A shaker's tube holder stands on supports above a moving platform and is changed by hand. Three of the supports are to this brief, so 6,000 are needed a year. Heights are in mm from the platform's top.
- Platform: 6.35 thick, with a 4.5 mm hole under each support.
- Holder: its base plate is 5 thick, with the underside at 36 and a 6.4 mm hole. The user lowers it without seeing the holes.
- An M4 thumb screw comes down through the plate to 35 and must clamp the plate firmly.
- Between 21.5 and 25 the support passes through a fixed 14 mm opening. It circles there at 1 mm radius and must stay 1 mm clear.
- At 1,400 rpm the holder pulls sideways with 5 N on each support, at 36.
- Spills and 70% ethanol may reach it.

Each post has to set a height, find a hole and hold a screw at both ends. It is made from 8 mm hexagon bar, which a spanner can hold without further machining. Free-cutting steel suits the turning and tapping, and zinc protects it from spills.

The bar is 9.2 mm over its corners, so the fixed opening keeps 7 - 4.6 - 1 = 1.4 mm clear. A 10 mm hexagon, 11.5 mm over corners, would leave only 0.2 mm.

The shoulder at 36 mm carries the plate. Above it a 6 mm spigot enters the 6.4 mm hole, and its last 2 mm taper to 5 mm, so the holder finds its place by feel. The spigot is 4.5 mm long, 0.5 mm less than the plate is thick, so the thumb screw clamps the plate and not the spigot.

Both ends have M4 threads 8.5 mm deep. At the foot, where the thread weakens the bar, 5 x 36 = 180 N mm over about 50 mm³ gives under 4 MPa.

CAD program (build123d, mm):

```python
"""Post."""

import math
from build123d import *

PLATFORM_Z = 56
FLANGE_Z = 100
COVER_WALL = 3
SPIGOT = (6, 5)
SPIGOT_H = 4.5
SPIGOT_CONE = 2
M4_PITCH = 0.7
SINK_TOP = FLANGE_Z - COVER_WALL
SINK_T = 5
SINK_Z = SINK_TOP - SINK_T
POST_AF, POST_L = 8, SINK_Z - PLATFORM_Z
M4_HOLE = (M4_PITCH, 8.5, 10.5)


def tan(degrees):
    return math.tan(math.radians(degrees))


def turned(outline):
    """A round piece from its (radius, z) outline."""
    with BuildPart() as p:
        with BuildSketch(Plane.XZ):
            Polygon(*outline, align=None)
        revolve(axis=Axis.Z)
    return p.part


def tapped(d, pitch, thread, drilled):
    """The room of a blind hole that runs down from z = 0; with no pitch it is only drilled."""
    core = (d - pitch) / 2
    return turned([(0, 0), (d / 2, 0), (d / 2, -thread), (core, -thread), (core, -drilled), (0, -drilled - core * tan(31))])


def post(root, tip):
    """Its coned spigot finds a hole of the holder's base plate, which is a heat sink."""
    top = POST_L + SPIGOT_H
    with BuildPart() as p:
        with BuildSketch():
            RegularPolygon(POST_AF / 2, 6, major_radius=False)
        extrude(amount=POST_L)
        add(turned([(0, POST_L), (root / 2, POST_L), (root / 2, top - SPIGOT_CONE), (tip / 2, top), (0, top)]))
        with Locations(Pos(0, 0, top), Rot(180, 0, 0)):
            add(tapped(4, *M4_HOLE), mode=Mode.SUBTRACT)
    return p.part


result = post(*SPIGOT)
```
